Between a valve's handle and its drive screw sits this piece. It passes on the torque, up to 1 N·m from a rough hand, and it is also the closing stop. Its height on the screw is chosen at assembly to set the least flow, and must then hold.

Datum is the bonnet's flat top, valve shut. The stop face there is a ring 11.35 mm outside and about 8 mm inside. The drive screw's shank is 6.95 mm across and ends at 17.7 mm; from 1.7 mm up it has a flat 2.3 mm off the axis.

The handle's bore is 16.0 mm, from 2.7 to 22.7 mm. It is held by a 1/4-28 cup-point screw at 14.2 mm. Customers take the handle off to fit a panel, and the stop must not shift when they do. Dry, indoors; 3,000 a year.

The stop has to be set anywhere along the shank and then grip, so the bushing slides on a 7.0 mm bore and is held by its own set screw on the flat. A 1/4-28 screw at 4 N·m presses with about 3.1 kN. With a friction of 0.15 on both sides of the shank, it resists about 0.9 kN along the axis. It sits at 6 mm, where the flat covers its whole point, and ends below the surface, so the handle slides over it.

The outside is 15.95 mm for the handle's bore, and the length 20 mm, 2.7 mm short of the bore's end. The handle's screw will raise a burr. A groove 15.2 mm across and 6.6 mm wide keeps that burr below the fit, so the handle comes off without dragging the bushing along.

It is turned from 303, which cuts quickly and suits a dry piece. The lower face is cut square to the bore, because it is the stop.

CAD program (CadQuery, mm):

```python
"""Bushing."""

import cadquery as cq

SET_SCREW = (6.35, 0.907, 4.8, 3.18)  # 1/4-28 x 3/16
PLAY, EDGE = 0.05, 0.3  # off the shaft of a slip fit; broken edges
NECK_Z = 29.6
RECESS = 0.4
GASKET_T = 0.8
CRUSH = 0.02  # the gasket below the bonnet is squeezed by so much on each face
RING_T = 1.6
SPINDLE_D = 7
SHOULDER = 52.2
BONNET_H = 65.4
ZERO_AT = 3.9
BUSHING_D = 16
BUSHING_H = 20
BUSHING_SCREW_AT = 6
BUSHING_GROOVE_D = 15.2
BUSHING_GROOVE = 6.6
HANDLE_D = 25.9
HANDLE_SCREW_AT = 23.5
GASKET_Z = NECK_Z - RECESS  # the floor of its recess
RING_Z = GASKET_Z + GASKET_T - 2 * CRUSH
BONNET_Z = RING_Z + RING_T
BARREL_Z = BONNET_Z + SHOULDER
BUSHING_Z = BONNET_Z + BONNET_H
HANDLE_Z = BARREL_Z + ZERO_AT
BUSHING_GROOVE_Z = HANDLE_Z + HANDLE_SCREW_AT - BUSHING_GROOVE / 2 - BUSHING_Z
BUSHING = [((BUSHING_D - PLAY) / 2 - EDGE, 0), ((BUSHING_D - PLAY) / 2, EDGE), ((BUSHING_D - PLAY) / 2, BUSHING_H)]

# keeps the handle screw's burr under the fit
groove = (
    cq.Workplane("XY", origin=(0, 0, BUSHING_GROOVE_Z))
    .circle(BUSHING_D)
    .circle(BUSHING_GROOVE_D / 2)
    .extrude(BUSHING_GROOVE)
)

cross_hole = (
    cq.Workplane("XZ")
    .center(0, BUSHING_SCREW_AT)
    .circle(SET_SCREW[0] / 2)
    .extrude(HANDLE_D)
)

bushing = (
    cq.Workplane("XZ")
    .polyline([*BUSHING, (0, BUSHING_H), (0, 0)])
    .close()
    .revolve(360, (0, 0, 0), (0, 1, 0))
    .faces(">Z")
    .workplane(origin=(0, 0, 0))
    .hole(SPINDLE_D)
    .cut(groove)
    .cut(cross_hole)
)

result = bushing
```
